- Holds a soft T-shaped radio antenna at one side of its middle, under a quadcopter's rear motor. Another piece holds the other side.
- Datum: motor axis at the top of its 2.5 mm seat; x outward along the arm, y sideways, z up.
- It can share the motor screw at x 6.7, y 6.7, which is M3 and comes up from below. The seat's edge is at y 9.7.
- The arm's metal truss ends beside that screw and reaches from z 0 down to −8 or lower. Its outer face ends at x 4.1, y 12.7, and slants back through x 3.2, y 12.99.
- The antenna runs parallel to y, at x 7 and z −15. Its neck is 4 mm thick from y 11.5 to 17, and its 3.8 mm tip must be pushed through from the side.
- The antenna weighs 3.5 g and sees 5.5 g, propeller wash and vibration.
- Metal near the antenna harms its range.
- 400 a year.

Range rules out metal, and 3.5 g at 5.5 g is only 0.2 N, so printed nylon is strong enough. Powder printing needs no tool, and it builds a foot and a hanging plate at right angles in one piece.

The foot is 4 mm thick and lies under the motor seat, with a 3.4 mm hole for the screw. It reaches past the seat's edge to a plate 3 mm thick and 9 mm wide, which hangs down to z −20.5. The plate stands at y 13.5 to 16.5, inside the length of the antenna's neck. A powder print can be 0.2 mm out, and the clip can shift another 0.2 mm on its screw, 0.4 mm in all. With the plate from y 13, its inner edge would clear the truss by only 0.01 mm, so some clips would foul the truss and sit askew; from y 13.5 it clears by about 0.5 mm. The foot's side is at x 4.6 for the same reason: it clears the truss's end by 0.5 mm, where x 4.3 would leave only 0.2 mm.

Its hole is 3.5 mm for the 4 mm neck. The soft antenna squeezes through and is then gripped without a screw or glue, so wash can't make it rattle. The plate's corners are cut back and rounded. A notch 1.6 mm wide in the lower edge ends short of the hole.

The part in build123d (millimetres):

```python
"""Right dipole clip."""

from functools import cache
from math import cos, radians, sin
from build123d import *

SEAT_T = 2.5
MOTOR_PCD = 19  # the standard 4 x M3 motor face
DIPOLE_OUT = 7
DIPOLE_DROP = 15
DIPOLE_NECK = 4
CLIP_X, CLIP_FROM, CLIP_T, CLIP_DROP, CLIP_FOOT_T = (3.2, 12.2), 13.5, 3, 20.5, 4  # plate and foot clear the truss by 0.5
CLIP_FOOT_X, CLIP_GRIP = (4.6, 10.4), 0.5  # the hole squeezes the dipole's soft neck
CLIP_NOTCH = (1.6, 2.2)
CUT = Mode.SUBTRACT


def outline(points, radius=0):
    """A polygon with round corners; a third number is that corner's own radius."""
    with BuildSketch() as shape:
        area = sum(a[0] * b[1] - a[1] * b[0] for a, b in zip(points, points[1:] + points[:1]))
        Polygon(*[p[:2] for p in (points if area > 0 else points[::-1])], align=None)
        for x, y, *own in points:
            if r := own[0] if own else radius:
                fillet(shape.vertices().sort_by_distance((x, y, 0))[0], r)
    return shape.sketch


def stroke(points, width, curved=False):
    """A round-ended band along a polyline, or along the arc through three points."""
    with BuildSketch() as band:
        if curved:
            SlotArc(Edge.make_three_point_arc(*points), width)
        else:
            for a, b in zip(points, points[1:]):
                SlotCenterPoint((Vector(a) + Vector(b)) / 2, b, width)
    return band.sketch


def polar(radius, angle):
    return radius * cos(radians(angle)), radius * sin(radians(angle))


def prism(shape, start, end, plane=Plane.XY, mode=Mode.ADD):
    """Extrudes a sketch between two heights over a plane."""
    return extrude(plane.offset(start) * shape, amount=end - start, dir=plane.z_dir, mode=mode)


def block(xs, ys, zs, plane=Plane.XY, mode=Mode.ADD, radius=0):
    return prism(outline([(xs[0], ys[0]), (xs[1], ys[0]), (xs[1], ys[1]), (xs[0], ys[1])], radius), *zs, plane, mode)


def rod(d, start, end, at=((0, 0),), plane=Plane.XY, mode=Mode.ADD):
    with BuildSketch() as discs:
        with Locations(*at):
            Circle(d / 2)
    return prism(discs.sketch, start, end, plane, mode)


MOTOR_SCREWS = [polar(MOTOR_PCD / 2, a) for a in (45, 135, 225, 315)]


@cache
def make_left_dipole_clip():
    """Hangs from an outer motor screw and grips the dipole's neck."""
    (x0, x1), screw, top = CLIP_X, MOTOR_SCREWS[3], -SEAT_T
    with BuildPart() as clip:
        plate = [(x0, top), (x1 - 2.5, top), (x1, top - 3), (x1, 2.5 - CLIP_DROP), (x1 - 2.5, -CLIP_DROP), (x0 + 2, -CLIP_DROP), (x0, 2.5 - CLIP_DROP)]
        prism(outline(plate, 0.8), CLIP_FROM, CLIP_FROM + CLIP_T, Plane.XZ)
        block(CLIP_FOOT_X, (-CLIP_FROM - 1, screw[1]), (top - CLIP_FOOT_T, top))  # the foot
        rod(7, top - CLIP_FOOT_T, top, [screw])
        rod(3.4, top - CLIP_FOOT_T, top, [screw], mode=CUT)
        rod(DIPOLE_NECK - CLIP_GRIP, CLIP_FROM, CLIP_FROM + CLIP_T, [(DIPOLE_OUT, -DIPOLE_DROP)], Plane.XZ, CUT)
        prism(stroke([(DIPOLE_OUT, -CLIP_DROP - 1), (DIPOLE_OUT, CLIP_NOTCH[1] - CLIP_NOTCH[0] / 2 - CLIP_DROP)], CLIP_NOTCH[0]), CLIP_FROM, CLIP_FROM + CLIP_T, Plane.XZ, CUT)
    return clip.part


part = make_left_dipole_clip()
plane = Plane.XZ

with BuildPart() as other:
    mirror(part, about=plane)

result = other.part
```
